Thirty rollers run in a closed ring-shaped track, each lying square to its neighbours, and they must not rub on each other. One of these parts goes between each pair.

Requirements:
- Rollers are 6 mm in diameter and 5.8 mm long, on a 70 mm circle. Evenly spread, neighbours stand 1.28 mm apart at their closest.
- The track is a 6 mm square channel standing on its corner.
- Everything enters one piece at a time through a 9 mm hole in the track's outer side. The last roller must still pass between two of these parts once the train is pushed together.
- It slides slowly with the rollers in lithium grease, which has to reach both of them.
- Quantity: 150,000 a year.

At 150,000 a year this is a moulding, in PA6, which slides well on greased steel. It is a 5 mm button, small enough for the 6 mm channel. Each face has a trough of 3.1 mm radius for a 3 mm radius roller, and the two troughs cross at right angles because the rollers do.

The web between the troughs is 1.21 mm. Against the 1.28 mm gaps, that leaves 2.06 mm of play around the whole train. The button is 3.1 mm long, so the last roller must push its two neighbours apart by 3.1 - 1.21 = 1.89 mm, which the play allows. A 3.3 mm button would need 2.09 mm and shut the roller out.

A 1.2 mm hole carries grease through the web. The mould parts at mid-length, with 2 degrees of draft each way.

The part in CadQuery (millimetres):

```python
"""Spacer. A button with two crossed troughs and a grease hole; it is moulded along z."""

import cadquery as cq

SPACER_D, SPACER_L, SPACER_WEB = 5, 3.1, 1.21
SPACER_HOLE, SPACER_TROUGH_R, SPACER_DRAFT = 1.2, 3.1, 2

trough_z = SPACER_WEB / 2 + SPACER_TROUGH_R
upper_trough = (
    cq.Workplane("XZ").center(0, trough_z).circle(SPACER_TROUGH_R).extrude(SPACER_D, both=True)
)
lower_trough = (
    cq.Workplane("YZ").center(0, -trough_z).circle(SPACER_TROUGH_R).extrude(SPACER_D, both=True)
)
hole = cq.Workplane("XY").circle(SPACER_HOLE / 2).extrude(SPACER_L, both=True)

spacer = (
    cq.Workplane("XY")
    .circle(SPACER_D / 2)
    .extrude(SPACER_L / 2, both=True, taper=SPACER_DRAFT)
    .cut(upper_trough)
    .cut(lower_trough)
    .cut(hole)
)

result = spacer
```
